Fourteen pivots on each museum automaton need the same visible end cap, which makes 28 a year. Each is held by one M5 socket-head screw on the axis and seats on the end of a 10 mm stud or pin, or at the shoulders on a 25 mm sleeve. It has to keep on what turns behind it: bushes with 18 mm flanges, 35 mm plastic rollers, or wooden cheeks with a 10.2 mm bore. The closest pivots are 37 mm apart. A pull on an arm can push a cap outward with 200 N. Nothing should stick out that catches a rope or a sleeve.

One plain disc serves all the pivots. Its diameter comes from the rollers: 36 mm covers their 35 mm faces and still leaves 1 mm between caps on pivots 37 mm apart.

The cap is 8 mm thick. A 9.5 mm counterbore, 5 mm deep, takes the whole M5 head, so the front is flush and no rope can catch. Under the head 3 mm remain. A 200 N push shears a ring of π × 8.5 × 3 = 80 mm², which is 2.5 MPa. The screw itself loads the cap far more: tightened to 5 N m, it clamps with about 5 kN, which is about 150 MPa under the head. A stud or pin takes this straight on its end; at the shoulders, where the cap spans the sleeve's bore, it also shears that ring with 62 MPa. That rules out plastics. Aluminium 6061-T6, which yields at about 275 MPa, bears it, turns cleanly and can be anodised for a visible part.

The 5.5 mm hole lets the screw find its thread. Both rims have a 0.5 mm chamfer. Turning, drilling and counterboring take one chucking; after parting off, only the back is faced.

The part in CadQuery (millimetres):

```python
"""Hub cap, the same for all fourteen pivots. Its back, which seats on the stud, pin or sleeve, lies at z = 0."""

import cadquery as cq

CLEARANCE = {3: 3.4, 4: 4.5, 5: 5.5, 6: 6.6, 8: 9}
COUNTERBORE = {5: 9.5, 6: 11, 8: 14.5}
LEAD_IN = 0.5
CAP_D = 36
CAP_T = 8
CAP_GRIP = 3


def make_hub_cap():
    cap = cq.Workplane("XY").circle(CAP_D / 2).extrude(CAP_T)
    cap = cap.edges("%CIRCLE").chamfer(LEAD_IN)
    # The way of a cap screw from its joint out through the piece.
    return (
        cap.faces(">Z")
        .workplane(origin=(0, 0, CAP_T))
        .cboreHole(CLEARANCE[5], COUNTERBORE[5], CAP_T - CAP_GRIP)
    )


result = make_hub_cap()
```
